Beside each foot of a gait trainer, a post pivots at the ankle and carries the cuff that guides the child's calf.

Datum: the pivot, with the post upright.

- Pivot: a 12 mm shoulder, 18.2 mm long, with two flanged bushes, 14 mm outside, 7 long, flanges 1 thick.
- The cuff rides in a channel 24.4 mm wide inside. An M8 knob clamps it anywhere from 60 to 200 mm up. The channel's lower edge is 35 mm below the knob; the carer reads the height there, in steps of 10 mm.
- Below the pivot, the flat 10 mm end of a stop screw comes from the front, level, 39 mm down. It sets the least forward lean, from 0 to 25°, and should only be pushed along its axis. The post may fall forward to 37°.
- The pocket around the tail ends 54 mm down.
- Load: 250 N rearward on the cuff, up to 317 mm up and 69 mm inward of the post's middle.
- 600 a year.

Channel and shoulder fix the section: 24 mm wide to slide in 24.4, and 16 thick, so that post and two flanges leave 0.2 mm of play. I saw 275 mm of 6061-T6 bar and mill the rest.

At the pivot hole, 14 mm across, the bending stress is 250 × 317 / 1,230 = 64 MPa. The cuff also twists the post, with 250 × 69 = 17,250 N mm. Beside the knob's slot two legs of 7.75 × 16 mm share this, at 17,250 / (2 × 0.247 × 16 × 7.75²) = 36 MPa of shear. With the 44 MPa of bending at the slot's lower end, that comes to about 77 MPa. The walls beside the pivot hole are only 5 mm thick. If they take the whole twist, it adds 17,250 / (2 × 0.27 × 16 × 5²) = 80 MPa of shear to the 64 MPa of bending there. That comes to about 153 MPa, the highest in the post, still within the alloy, which yields at 240 MPa. The post ends 225 mm up, so 60 mm still lie in the channel at the highest setting, 55 of them below the rounded corners. The knob runs in a slot of 8.5 × 148 mm.

The tail needs the most thought. It pushes on the stop screw with 250 × 317/39 = 2.0 kN, and a plain corner would push the screw's edge. So its front is cut to a crown of 16 mm radius, with a scallop above it. From 0 to 25° of lean the crown's centre stays within 3 mm of the screw's axis, so the contact stays on the flat end.

The scale is engraved 0.3 mm deep on the front edge, with a longer mark every 50 mm. The post is anodised.

With the cuff at its lowest, the top of the post stands 53 mm clear of the cuff's mount, beside the child's knee, and the upper 32 mm of the slot lie open there. Sharp corners and edges could cut the child, so the top corners are rounded to 5 mm. All edges of the two sides and of the foot are broken by 0.5 mm, those of the slot and the pivot hole too, where the break also leads the bushes in. The crown keeps 15 mm of its width for the screw's 10 mm end.

The model, in CadQuery:

```python
"""Calf post."""

import math
import cadquery as cq

ANKLE_TAIL = 42
TAIL_CROWN = 16
POST_W, POST_T, POST_ENDS, POST_KNOB = 24, 16, (-50, 225), 200
SLIDE_ENDS = (165, 272)
CUFF_TRAVEL = 140
TICK_PITCH = 10
PIN_D = 12


def sin(degrees):
    return math.sin(math.radians(degrees))


def cos(degrees):
    return math.cos(math.radians(degrees))


def post_scallop():
    """Cut from the front of the tail, it leaves the crown that meets the stop screw."""
    return (
        cq.Workplane("XZ")
        .moveTo(POST_W / 2, -ANKLE_TAIL - 5)
        .vLine(5)
        .tangentArcPoint((-TAIL_CROWN * (1 - cos(30)), TAIL_CROWN * sin(30)))
        .polarLine(5, 120)
        .tangentArcPoint((0, 2 * 8 * sin(30)))
        .polarLine(14, 60)
        .hLineTo(POST_W)
        .vLineTo(-ANKLE_TAIL - 5)
        .close()
        .extrude(POST_T, both=True)
    )


def post_slot():
    return (
        cq.Workplane("XZ")
        .moveTo(0, POST_KNOB - CUFF_TRAVEL / 2)
        .slot2D(CUFF_TRAVEL + 8, 8.5, 90)
        .extrude(POST_T, both=True)
    )


def post_ticks():
    """The scale of the cuff's height, read at the slide's lower edge: (height, length)."""
    return [(SLIDE_ENDS[0] - CUFF_TRAVEL + up, 5 if up % (5 * TICK_PITCH) else 10) for up in range(0, CUFF_TRAVEL + 1, TICK_PITCH)]


post = (
    cq.Workplane("XY", origin=(0, 0, POST_ENDS[0]))
    .box(POST_W, POST_T, POST_ENDS[1] - POST_ENDS[0], centered=(True, True, False))
    .edges("|Y and >Z")
    .fillet(5)  # the top stands beside the knee when the cuff is low
    .cut(cq.Workplane("XZ").circle((PIN_D + 2) / 2).extrude(POST_T, both=True))
    .cut(post_slot())
    .cut(post_scallop())
)
sides = post.faces("|Y").edges()  # with the slot's and the pivot hole's
post = sides.add(post.edges("|Y and <Z")).chamfer(0.5)

ticks = cq.Workplane("YZ", origin=(POST_W / 2, 0, 0))
for z, length in post_ticks():
    ticks = ticks.moveTo(0, z).slot2D(length + 1, 1)
post = post.cut(ticks.extrude(-0.3))

result = post
```
